The robot listens through four 2.5 mm holes in its chest. Your part holds the microphone board behind them.

The chest is a white plastic shell, 3 mm thick, bulged both ways: outside radius about 365 mm going up and 790 mm across. Datum: the middle of the four holes, on the shell's inner face.
- Holes: 45 mm apart across and 47 mm apart up the slope.
- Four screws come through the shell from outside, 56 mm apart across and 60 mm up the slope.
- The board is flat, 56 by 58 mm. It has two 3.4 mm holes on its upright middle line, 48 mm apart.
- Four capsules stand on it, 4 mm thick and 8 mm tall, one for each hole in the chest. On the board they are 44.9 mm apart across and 46.8 mm up, and their middle lies 0.6 mm above that of its two holes. They must not touch the shell.

The board weighs 20 g, and there are no other loads. It is fitted from behind, before the shell goes on the robot. 60 a year.

A flat board has to sit behind a doubly curved wall. One face of this part is therefore flat and the other follows the shell. Sintering in PA12 makes that curve without a tool, and black needs no paint behind dark holes.

The block is 70 by 68 mm, just larger than the pattern of the four outer screws. It is 10 mm thick in the middle. The curve takes off about 1.1 mm at the microphones, so some 8.9 mm remain there. The 8 mm capsules then end about 0.9 mm short of the shell.

Each capsule has its own 4.4 mm bore, in line with its hole in the chest.

All six screws are thread-forming, in 2.3 mm pilot holes: four from the front through the shell, two from behind for the board. PA12 takes them directly, and at this weight no inserts are needed.

CAD program (CadQuery, mm):

```python
"""Microphone carrier. Follows the inside of the chest, and holds a microphone behind each hole.

Drawn in its place in the robot: z is up, the front is -y, and the origin lies on the floor.
The brief's datum is at about (0, -192, 1397), where the chest faces forward and 30 degrees upward.
"""

import math
import cadquery as cq

WALL = 3  # thermoformed ABS
PILOT = 2.3  # for 2.9 thread-forming screws
SIDES = (1, -1)
CHEST, CHEST_R = ((-226, 1328), (-206, 1378), (-158, 1452)), 790  # (y, z) up the middle, and its radius in plan
MIC_X = 22.5
MIC_Z = (1378, 1419)
MIC_SCREW_X, MIC_SCREW_Z = 28, (1372, 1424)
MIC_CARRIER = (70, 68, 10)
MIC_BOARD_PITCH = 48
MIC_CAPSULE = (4, 8)
UP = cq.Vector(0, 0, 1)

CHEST_ARC = cq.Edge.makeThreePointArc(*[cq.Vector(y, z, 0) for y, z in CHEST])
CHEST_AXIS_Y = CHEST[1][0] + CHEST_R


def chest_seat(x, z, depth=0):
    centre, radius = CHEST_ARC.arcCenter(), CHEST_ARC.radius()
    rise = (z - centre.y) / radius
    run = math.sqrt(1 - rise ** 2)
    reach = CHEST_AXIS_Y - centre.x + radius * run
    ahead = cq.Vector(x / reach, -math.sqrt(1 - (x / reach) ** 2), 0)
    outward = ahead * run + UP * rise
    origin = cq.Vector(0, CHEST_AXIS_Y, z) + ahead * reach - outward * depth
    return cq.Plane(origin=origin, xDir=UP.cross(ahead), normal=outward)


MIC_SCREW_SEATS = [chest_seat(side * MIC_SCREW_X, z) for side in SIDES for z in MIC_SCREW_Z]
MIC_PLANE = chest_seat(0, sum(MIC_Z) / 2, WALL + MIC_CARRIER[2])


def chest(inset):
    """The ring whose outside is the chest."""
    centre = CHEST_ARC.arcCenter()
    return (
        cq.Workplane("YZ", origin=(0, CHEST_AXIS_Y, 0))
        .moveTo(CHEST_AXIS_Y - centre.x, centre.y)
        .circle(CHEST_ARC.radius() - inset)
        .revolve(360, (0, 0, 0), (0, 1, 0))
    )


MIC_POINTS = [
    MIC_PLANE.toLocalCoords(chest_seat(side * MIC_X, z, WALL).origin).toTuple()[:2]
    for side in SIDES
    for z in MIC_Z
]
MIC_BOARD_POINTS = [(0, side * MIC_BOARD_PITCH / 2) for side in SIDES]

part = (
    cq.Workplane(MIC_PLANE)
    .placeSketch(cq.Sketch().rect(*MIC_CARRIER[:2]).vertices().fillet(3))
    .extrude(2 * MIC_CARRIER[2])
    .intersect(chest(WALL))
)

mic_holes = (
    cq.Workplane(MIC_PLANE)
    .workplane(offset=-2)
    .pushPoints(MIC_POINTS)
    .circle((MIC_CAPSULE[0] + 0.4) / 2)
    .extrude(22)
)
board_holes = (
    cq.Workplane(MIC_PLANE)
    .workplane(offset=-2)
    .pushPoints(MIC_BOARD_POINTS)
    .circle(PILOT / 2)
    .extrude(22)
)
part = part.cut(mic_holes).cut(board_holes)

for seat in MIC_SCREW_SEATS:
    part = part.cut(cq.Workplane(seat).circle(PILOT / 2).extrude(-20))

result = part
```
